We need the fixed ring gear of a planetary gearbox, which is also the middle of its housing. Measure z from its front face.

Five planets run inside it: module 0.5, 20°, 25 teeth, axes 18.75 mm from the centre, at z = 16.4 to 24.4. Each presses on the teeth with up to 240 N, both ways.

In front sits an aluminium flange, 60 mm outside. Its nose is 52.06 mm for 4 mm, then 51.97 mm up to z = 7.5. Two 2 mm pins on 56 mm, at 0° and 180°, stand 7 mm out of it. Behind, at z = 34.5, comes the motor adapter, with a nose of 52.99 mm, 8 mm long, tapped for four countersunk M4 screws pointing inward at z = 29.5, at 0°, 90°, 180° and 270°. A carrier disc 48.5 mm across must pass through from behind.

We can neither nitride nor finish teeth after hardening. Yearly need: 3,000.

Teeth that cannot be corrected after a quench must be cut in steel that already has its final strength. I take 42CrMo4 tube tempered to 30 HRC, turn it, and broach the 100 teeth to size.

The broach runs straight through, so both seats are wider than the 51.25 mm tooth roots: 52 mm in front, 53 mm behind. They are ground true to the teeth in one holding. The teeth are 10.5 mm long, from z = 15.5 to 26, and overlap the planets at both ends. Their tips stop at 49.2 mm, which lets the carrier disc through with 0.35 mm a side.

The front wall is 4 mm, so below its mouth a 2 mm pin hole has 1 mm of steel on each side. The rear seat is 8.5 mm deep, so the adapter meets the end face before its nose bottoms. The countersinks sink the screw heads below the outside. The surface is blackened.

CAD program (CadQuery, mm):

```python
"""Ring housing. z = 0 is the face on the flange."""

import cadquery as cq
from math import acos, cos, pi, radians, sin, tan

BODY = 60
RING_LENGTH = 34.5
LEAD_IN = 0.5  # chamfer of seats and spigots
SMALL_LEAD_IN = 0.3
DRILL_POINT = 118
MODULE = 0.5
PRESSURE_ANGLE = 20
SUN_TEETH = 50
PLANET_TEETH = 25
RING_TEETH = SUN_TEETH + 2 * PLANET_TEETH
THINNING = 0.012  # off the teeth of planets and ring, for backlash
ORBIT = MODULE * (SUN_TEETH + PLANET_TEETH) / 2
PLANET_TIP_D = MODULE * (PLANET_TEETH + 2)
RING_TIP_D = MODULE * (RING_TEETH - 1.6)  # short tips clear the planets' root fillets
RING_ROOT_D = MODULE * (RING_TEETH + 2.5)
OVERRUN = 0.2  # of a tooth's outline past the turned blank
RING_TEETH_WIDTH = 10.5
FRONT_SEAT_D = 52
REAR_SEAT_D = 53
REAR_SEAT_DEPTH = 8.5
SEAT_ROOT = 0.6  # radius at the bottom of both seats
FRONT_SEAT_DEPTH = RING_LENGTH - REAR_SEAT_DEPTH - RING_TEETH_WIDTH
DOWEL = dict(d=2, length=12, wall=0.4)  # two spring pins ISO 8752 clock the ring and share the reaction torque
DOWELS = 2
DOWEL_CIRCLE = 56
DOWEL_PROUD = 7  # they enter the ring 3 ahead of the press fit
RING_DOWEL_DEPTH = DOWEL_PROUD + 0.5
DOWEL_MOUTH_D = 2.5
RADIAL_SCREWS = 4
RADIAL_SETBACK = 5  # ahead of the adapter
RADIAL_HEAD = dict(d=8.96, socket=2.5, socket_depth=1.8)  # ISO 10642
RADIAL_SINK = 0.3  # the heads lie this far under the crown of the ring
RADIAL_HOLE_D = 4.3
RADIAL_SINK_D = RADIAL_HEAD["d"] + 2 * RADIAL_SINK


def turned(*corners):
    """A round piece about z, from the (diameter, z) corners of its half section."""
    return (
        cq.Workplane("XZ")
        .polyline([(d / 2, z) for d, z in corners])
        .close()
        .revolve(360, (0, 0), (0, 1))
    )


def rims(piece, *places):
    """The circular edges about z at these (diameter, z)."""
    return piece.edges("%CIRCLE").filter(
        lambda e: any(
            abs(2 * e.radius() - d) < 1e-4 and (e.Center() - cq.Vector(0, 0, z)).Length < 1e-4
            for d, z in places
        )
    )


def point_length(d):
    """The length of a drill's point."""
    return d / 2 / tan(radians(DRILL_POINT / 2))


def drilled_hole(d, depth, mouth_d):
    """A hole up from z = 0, with the drill's point and a spotted mouth."""
    return turned((0, 0), (mouth_d, 0), (d, point_length(mouth_d - d)), (d, depth), (0, depth + point_length(d)))


def polar(radius, angle):
    return radius * cos(angle), radius * sin(angle)


def flank(teeth, inner_d, outer_d, thickness, points=5):
    """(radius, angle from the tooth's middle) along an involute flank, from the inside out."""
    pitch_r, pressure = MODULE * teeth / 2, radians(PRESSURE_ANGLE)
    base_r = pitch_r * cos(pressure)
    start = max(base_r, inner_d / 2)
    radii = [start + (outer_d / 2 - start) * (k / (points - 1)) ** 1.5 for k in range(points)]
    involute = lambda a: tan(a) - a
    return [(r, thickness / (2 * pitch_r) + involute(pressure) - involute(acos(base_r / r))) for r in radii]


def ring_flank():
    """The side of a gap in the ring, as far out as the planets' tips reach."""
    return flank(RING_TEETH, RING_TIP_D - OVERRUN, 2 * ORBIT + PLANET_TIP_D, pi * MODULE / 2 + THINNING)


def ring_gap():
    """One gap between the ring's teeth, on +X; an arc through RING_ROOT_D joins its flanks."""
    side = ring_flank()
    head_r, head = side[-1]
    return (
        cq.Workplane("XY")
        .spline([polar(r, -a) for r, a in side])
        .threePointArc(polar(RING_ROOT_D / 2, 0), polar(head_r, head))
        .spline([polar(r, a) for r, a in reversed(side)])
        .close()
        .extrude(RING_LENGTH)
    )


teeth_from, teeth_to = FRONT_SEAT_DEPTH, FRONT_SEAT_DEPTH + RING_TEETH_WIDTH
ring = turned((FRONT_SEAT_D, 0), (BODY, 0), (BODY, RING_LENGTH), (REAR_SEAT_D, RING_LENGTH),
              (REAR_SEAT_D, teeth_to), (RING_TIP_D, teeth_to), (RING_TIP_D, teeth_from),
              (FRONT_SEAT_D, teeth_from))
ring = rims(ring, (FRONT_SEAT_D, 0), (REAR_SEAT_D, RING_LENGTH)).chamfer(LEAD_IN)
ring = rims(ring, (RING_TIP_D, teeth_from), (RING_TIP_D, teeth_to)).chamfer(SMALL_LEAD_IN)
ring = rims(ring, (FRONT_SEAT_D, teeth_from), (REAR_SEAT_D, teeth_to)).fillet(SEAT_ROOT)

for k in range(RADIAL_SCREWS):
    x, y = polar(1, 2 * pi * k / RADIAL_SCREWS)
    outward = cq.Plane(
        origin=(BODY / 2 * x, BODY / 2 * y, RING_LENGTH - RADIAL_SETBACK),
        xDir=(0, 0, 1),
        normal=(x, y, 0),
    )
    ring = ring.copyWorkplane(cq.Workplane(outward)).cskHole(
        RADIAL_HOLE_D, RADIAL_SINK_D, 90, depth=(BODY - RING_TIP_D) / 2
    )

dowel_hole = drilled_hole(DOWEL["d"], RING_DOWEL_DEPTH, DOWEL_MOUTH_D).val()
ring = ring.cut(
    cq.Workplane("XY")
    .polarArray(DOWEL_CIRCLE / 2, 0, 360, DOWELS)
    .eachpoint(lambda loc: dowel_hole.moved(loc))
)

gap = ring_gap().val()
ring = ring.cut(
    cq.Workplane("XY")
    .polarArray(0, 180 / RING_TEETH, 360, RING_TEETH)
    .eachpoint(lambda loc: gap.moved(loc))
)

result = ring
```
